- Cushions a patient's upper arm in a metal cradle that a machine swings up and down.
- The cradle's inside is a J. Datum: the centre of its main roll.
- High side: flat, 94 mm above the datum, 72 wide, widening to 110 at the bottom.
- Then a quarter roll of 50 mm radius, a flat floor 32 mm long that narrows to 72 wide, a 30-degree roll of the same radius, and a lip 15 mm long.
- A strap, 50 mm wide, passes the high side through a slot 56 x 6 mm, centred 19 mm above the datum.
- Arms: 220 to 340 mm girth.
- The cradle carries patches of hook tape. The pad must come off by hand for washing.
- Load: 31 N in use; up to 320 N for seconds if the drive stalls on the upper arm.
- Bare skin, sweat, disinfectant. 300 a year.

Sweat and disinfectant rule out open foam, which soaks them up. I take closed-cell foam with a skin, backed with loop velour that grips the hook tape and peels off. It is die-cut flat, slot included, and formed warm to the cradle's J, so it lies in the rolls without creases.

The foam is 6 mm thick. That leaves 115 mm between the high side and the end of the lip, and an arm of 340 mm girth is 108 across.

All round, the pad stands past the metal, so that no edge of the cradle meets the skin: by 5 mm at the ends and measured across the width. Square to the slanting edges that is 4.3 mm along the floor and 3.2 mm at the shoulders of the high side. It is therefore 82 mm wide at the top and 120 at the bottom. The slot matches the cradle's, 56 x 6 mm, and the strap runs straight through both.

In a stall, 320 N on the flat floor alone, 32 x 101 mm, would press with 0.1 MPa. The rolls share it, and it lasts seconds.

CAD program (OpenSCAD, mm):

```openscad
// Arm pad.

$fn = 180;

CRADLE_T = 3;
FOAM_T = 6;
FOAM_RIM = 5;
SLOT_Y = 19;
SLOT_W = 6;
FAR_ROLL = 30;
ARM_R = 53;
ARM_BELLY = 110;
ARM_WING = 72;
ARM_WING_H = 94;
ARM_FLOOR = 32;
ARM_LIP = 15;
ARM_STRAP_W = 50;
EPS = 0.01;

function unit(v) = v / norm(v);

// The points of an arc of that radius in a corner.
function bend(before, corner, after, radius) =
    let (back = unit(before - corner),
         on = unit(after - corner),
         half = acos(back * on) / 2,
         inward = unit(back + on),
         centre = corner + inward * radius / sin(half),
         middle = atan2(-inward.y, -inward.x),
         sweep = sign(cross(on, back)) * (90 - half),
         n = ceil(abs(sweep) * $fn / 360))
    [for (k = [-n:n]) centre + radius * [cos(middle + sweep * k / n), sin(middle + sweep * k / n)]];

// A closed outline through corners [x, y, radius].
module outline(corners) {
    n = len(corners);
    points = [for (c = corners) [c.x, c.y]];
    polygon([for (k = [0:n - 1])
        each corners[k][2] > 0
            ? bend(points[(k + n - 1) % n], points[k], points[(k + 1) % n], corners[k][2])
            : [points[k]]]);
}

module oblong(length, width) {
    hull()
        for (side = [-1, 1])
            translate([side * (length - width) / 2, 0]) circle(d = width);
}

// A symmetric outline from its half on the +x side.
function both_ends(half) =
    concat(half, [for (k = [len(half) - 1:-1:0]) [-half[k].x, half[k].y, half[k][2]]]);

// The flat part of a cradle or pad above its rolled belly, with the pad's rim all round.
module wing(size, rim = 0) {
    belly = size[0] / 2 + rim;
    width = size[1] / 2 + rim;
    height = size[2] + rim;
    corner = min(14, size[1] / 2 - 4) + rim;
    outline(both_ends(concat(
        [[belly, -EPS, 0]],
        belly > width ? [[belly, 6, 6], [width, 22, 10]] : [],
        [[width, height, corner]])));
}

ARM_WINGS = [[ARM_BELLY, ARM_WING, ARM_WING_H], [ARM_WING, ARM_WING, ARM_LIP]];
ARM_SLOT = [SLOT_Y, ARM_STRAP_W + SLOT_W];

// The [y, z] of a point on a roll, that turn up from the flat floor.
function on_belly(radius, floor, turn) = [-radius * cos(turn), floor + radius * sin(turn)];

// A roll along x of that outer radius, from the flat floor through that turn.
module roll(radius, thickness, half, floor, turn) {
    n = ceil(abs(turn) * $fn / 360);
    rotate([90, 0, 90])
        linear_extrude(2 * half, center = true)
            polygon(concat(
                [for (k = [0:n]) on_belly(radius, floor, turn * k / n)],
                [for (k = [n:-1:0]) on_belly(radius - thickness, floor, turn * k / n)]));
}

// A J along x: the flat wing, a quarter roll of that outer radius, a flat floor, a short roll and the flat lip.
module trough(radius, thickness, wings, floor = 0, rim = 0) {
    near = wings[0][0] / 2 + rim;
    far = wings[1][0] / 2 + rim;
    lip = on_belly(radius, floor, FAR_ROLL);

    roll(radius, thickness, near, 0, -90);
    roll(radius, thickness, far, floor, FAR_ROLL);

    translate([0, 0, -radius])
        linear_extrude(thickness) wing(wings[0], rim);

    translate([0, lip[0], lip[1]])
        rotate([90 - FAR_ROLL, 0, 0])
            translate([0, 0, -thickness])
                linear_extrude(thickness) wing(wings[1], rim);

    if (floor > 0)
        translate([0, thickness - radius, 0])
            rotate([90, 0, 0])
                linear_extrude(thickness) outline(both_ends([[near, 0, 0], [far, floor, 0]]));
}

module strap_slot(y, length) {
    translate([0, y, -ARM_R])
        linear_extrude(ARM_R) oblong(length, SLOT_W);
}

// closed-cell foam with a skin that is wiped clean; its back of loop velour peels off the cradle's hook tape
module pad() {
    difference() {
        trough(ARM_R - CRADLE_T, FOAM_T, ARM_WINGS, ARM_FLOOR, FOAM_RIM);
        strap_slot(ARM_SLOT[0], ARM_SLOT[1]);
    }
}

pad();
```
